The right foot of a tool-carrying exoskeleton needs a ground contact under its stiff metal plate. Measured forward from the ankle, the 4 mm plate runs from 90 mm behind to 112 mm ahead and is 112 mm wide at the ball of the foot, with a lobe outboard under the ankle. Beyond it a 1 mm springy leaf reaches 187 mm ahead and rises 12° from 135 mm on.

Under the plate hang a 3 mm heel bracket, 76 mm behind the ankle and 62 mm inboard of it, whose two screw tips stand 1 mm proud, and four M5 button heads 2.75 mm high, at 22 mm ahead and behind and 9 mm to each side. None of this metal may touch the floor. The foot must grip wet steel and dirty concrete under 1,100 N and flex at the toe. Output is 100 a year.

Grip, flex and a top full of pockets all point to moulded rubber: one simple mould forms everything at once, where cutting each pocket would be slow. The tread is 5 mm thick under the plate, and a rim, about 7 mm wide at the sides, rises round it, so the plate's edge is protected and located. The outline comes to about 316 mm long.

Deeper pockets take the heel bracket and the screw heads and leave 2 mm of rubber below. Holes through the tread would give the two screw tips room, but leave the steel bare, only 1 mm above the floor, to touch it once the heel has worn by 1 mm. So there are none, and the heel bracket's designer is asked to have the tips filed flush with the bracket, by 1 mm, before the tread goes on: the screws are then 7 mm long, and 2 mm of rubber covers them.

Ten grooves, 10 mm wide and 2.5 deep, cross the underside. They stay inboard of the screw-head pockets, which they would otherwise break into, and run out through the inboard edge, because blind grooves can't drain on wet steel. These ten reach no further back than 57 mm behind the ankle, but the heel lands first. So one more crosses the heel, 112 mm behind the ankle, 6 mm wide, 2.5 deep and open at both ends. It lies behind the heel bracket's pocket, which it would otherwise break into. One place in the row is left plain, at 110 mm, because the sole flexes where the plate ends and a groove there would start a crack. The underside begins to rise at 122 mm, so the toe rolls off the floor.

CAD program (CadQuery, mm):

```python
"""Right tread."""

import math
import cadquery as cq

TREAD_T, PLATE_T, SOLE_RIM, POCKET_PLAY = 5, 4, 7, 0.3  # the plate lies in a pocket of the tread
PLATE_BACK, PLATE_FRONT = 90, 112  # it is stiff from the heel to the ball of the foot; the toe flexes
FOOT_IN = 62  # from the leg to the middle of the shoe
SOLE = [(-76, -FOOT_IN, 46), (5, -412, -300), (108, -56, 70), (155, -70, 39), (120, -56, 56), (74, 38, -40), (23, 5, 18), (-23, 5, 18), (-81, 27, -40)]
TOE_AT, TOE_UNDER, TOE_SPRING, TOE_R, LEAF_T = 135, 122, 12, 80, 1  # where the top and the underside begin to rise
PLATE_BEVEL = 2
GROOVE_W, GROOVE_DEPTH, GROOVE_FIRST, GROOVE_PITCH = 10, 2.5, -52, 18  # across the underside
GROOVE_LENGTHS = (66, 66, 66, 66, 66, 66, 70, 78, 88, 0, 90)  # none where the plate ends and the toe flexes
GROOVE_OUT = 60  # each runs on so far inboard, out through the edge, to drain
HEEL_GROOVE = (-112, 6)  # place and width; open at both ends, and behind the heel bracket's pocket
HEEL_BACK, HEEL_T, HEEL_R, HEEL_FINGER, HEEL_PITCH, HEEL_BASE = 102, 3, 11, 16, 34, 24
HEEL_X = HEEL_R + HEEL_BASE / 2 + 3 - HEEL_BACK  # its base is screwed under the plate
HEAD_ROOM = 11  # for the ankle's screws; the heel screws' tips are filed flush, and need no room
ANKLE_SCREWS = [(x, z) for x in (-22, 22) for z in (-9, 9)]


def on(angle, out, along=0, centre=(0, 0)):
    """The point that lies so far out at an angle."""
    c, s = math.cos(math.radians(angle)), math.sin(math.radians(angle))
    return centre[0] + out * c - along * s, centre[1] + out * s + along * c


def contour(workplane, *circles):
    """A wire that runs anticlockwise round circles (x, y, r) as a belt runs round pulleys; r is negative in a hollow."""
    runs = []
    for (x0, y0, r0), (x1, y1, r1) in zip(circles, circles[1:] + circles[:1]):
        way = math.atan2(y1 - y0, x1 - x0) - math.asin(round((r1 - r0) / math.hypot(x1 - x0, y1 - y0), 12))
        right = math.sin(way), -math.cos(way)
        runs.append(((x0 + right[0] * r0, y0 + right[1] * r0), (x1 + right[0] * r1, y1 + right[1] * r1)))
    belt = workplane.moveTo(*runs[0][0])
    for (_, b), (c, _) in zip(runs, runs[1:] + runs[:1]):
        belt = belt.lineTo(*b).tangentArcPoint(c, relative=False)
    return belt.close()


def sole(inset, height, start=-200, end=200):
    """The right sole's plan between two places, so far up and down: x forward from the ankle, y to the wearer's left."""
    return (
        contour(cq.Workplane("XY"), *[(x, y, r - inset) for x, y, r in SOLE])
        .extrude(height, both=True)
        .intersect(cq.Workplane("XY", origin=((start + end) / 2, 0, 0)).box(end - start, 400, 100))
        .mirror("XZ")
    )


def under_bevel(play=0):
    """What lies under the bevel of the plate's front edge; the top of the sole is at z = 0."""
    x = PLATE_FRONT - PLATE_BEVEL + play
    return (
        cq.Workplane("XZ")
        .polyline([(x, -PLATE_T), (x + PLATE_T, -PLATE_T), (x + PLATE_T, 0)])
        .close()
        .extrude(200, both=True)
    )


def above_sole(z, start=TOE_AT):
    """All that lies above a level which rises at the toe; the top of the sole is at z = 0."""
    centre, r = (start, TOE_R), TOE_R - z
    tip = on(TOE_SPRING, 120, -r, centre)
    return (
        cq.Workplane("XZ")
        .moveTo(-200, z)
        .lineTo(start, z)
        .threePointArc(on(TOE_SPRING / 2, 0, -r, centre), on(TOE_SPRING, 0, -r, centre))
        .lineTo(*tip)
        .lineTo(tip[0], 60)
        .lineTo(-200, 60)
        .close()
        .extrude(200, both=True)
    )


def tread_blank():
    """The tread with its grooves, and without the pockets in its top."""
    bottom = -PLATE_T - TREAD_T
    blank = sole(0, 30).intersect(above_sole(bottom, TOE_UNDER)).cut(above_sole(0))
    grooves = cq.Workplane("XY", origin=(0, 0, bottom))
    for k, length in enumerate(GROOVE_LENGTHS):
        if length:
            grooves = grooves.moveTo(GROOVE_FIRST + k * GROOVE_PITCH, FOOT_IN + GROOVE_OUT / 2).slot2D(length + GROOVE_OUT, GROOVE_W, 90)
    grooves = grooves.moveTo(HEEL_GROOVE[0], FOOT_IN).rect(HEEL_GROOVE[1], 100).extrude(GROOVE_DEPTH)
    return blank.cut(grooves)


def heel_pocket(depth):
    """Room for two fingers on a base; x runs to the rear from the screws."""
    tip, half = HEEL_X + HEEL_BACK + 1, (HEEL_PITCH + HEEL_FINGER) / 2
    flat = [(4 - HEEL_BASE / 2, half - 4, 4), (4 - HEEL_BASE / 2, 4 - half, 4), (tip, -half, 0), (tip, HEEL_FINGER - half, 0),
            (4, 0, HEEL_FINGER - half), (tip, half - HEEL_FINGER, 0), (tip, half, 0)]
    plane = cq.Plane(origin=(HEEL_X, FOOT_IN, 0), xDir=(-1, 0, 0), normal=(0, 0, 1))
    return contour(cq.Workplane(plane), *[(x, y, r + POCKET_PLAY) for x, y, r in flat]).extrude(-depth)


inset, under = SOLE_RIM - POCKET_PLAY, PLATE_T + HEEL_T
pocket = sole(inset, PLATE_T, -PLATE_BACK - POCKET_PLAY, PLATE_FRONT + POCKET_PLAY).cut(under_bevel(POCKET_PLAY))
toe = sole(inset, 30, PLATE_FRONT).intersect(above_sole(-LEAF_T))
screw_heads = cq.Workplane("XY").pushPoints(ANKLE_SCREWS).circle(HEAD_ROOM / 2).extrude(-under)

result = tread_blank().cut(pocket).cut(toe).cut(heel_pocket(under)).cut(screw_heads)
```
